Design the cushion that ends a robot's waist travel after a control fault. One lies at each end of a curved groove, so 2000 a year are needed. The groove has a 65 mm mean radius, is 12.6 mm wide and 21 mm deep, and ends in a full round. The centre of that round is 69° beyond the place where the cushion's face must stand. A steel dog, 12 mm wide and 25 mm high, slides on the groove's floor and strikes the face squarely. In normal turning a steel pin passes over the cushion, 16 mm above the floor. One hit brings 39 J, and the force should stay below 4 kN.

Energy at a limited force needs length, so the cushion fills the whole 69° behind its face, about 85 mm to the tip of its round end. That gives 13.8 cm³ of urethane, or 39 / 13.8 = 2.8 J/cm³.

At 50 Shore D I expect it to shorten by about a quarter, 21 mm. With a force that rises evenly, the peak is 2 x 39 / 0.021 = 3.7 kN, near my estimate of 3.5 kN. Both rest on an assumed modulus and need a run-in test.

Urethane hardly changes volume, so it must be free to swell. The cushion is 11 mm wide, which leaves 0.8 mm on each side, and open above. At 15 mm high it clears the pin by 1 mm. The struck face is flat and radial to match the dog, and the far end is round, to be glued into the groove's end. It is milled from 15 mm sheet, which needs no mould.

The model, in FreeCAD:

```python
"""Waist buffer."""

import math
import FreeCAD as App
import Part
from FreeCAD import Vector


def polar(radius, angle, centre=(0, 0)):
    return Vector(centre[0] + radius * math.cos(math.radians(angle)), centre[1] + radius * math.sin(math.radians(angle)), 0)


STOP_PIN = 12
TRACK_W = STOP_PIN + 0.6
BUFFER_W = 11
DOG_R = 65
DOG_BUFFER = 69
DOG_BUFFER_T = 15


def track(radius, start, end, width=TRACK_W):
    """A curved slot with round ends, between two angles."""
    middle = (start + end) / 2
    inner, outer = radius - width / 2, radius + width / 2
    end_tip = polar(width / 2, end + 90, polar(radius, end))
    start_tip = polar(width / 2, start - 90, polar(radius, start))
    edges = [
        Part.Arc(polar(outer, start), polar(outer, middle), polar(outer, end)).toShape(),
        Part.Arc(polar(outer, end), end_tip, polar(inner, end)).toShape(),
        Part.Arc(polar(inner, end), polar(inner, middle), polar(inner, start)).toShape(),
        Part.Arc(polar(inner, start), start_tip, polar(outer, start)).toShape(),
    ]
    return Part.Face(Part.Wire(edges))


radius = DOG_R
angle = DOG_BUFFER
thickness = DOG_BUFFER_T

part = track(radius, -10, angle + math.degrees((TRACK_W - BUFFER_W) / 2 / radius), BUFFER_W).extrude(Vector(0, 0, thickness))
# Only the part above the X axis stays
part = part.cut(Part.makeBox(2 * radius, radius, thickness + 2, Vector(0, -radius, -1)))

result = part
Part.show(result)
```
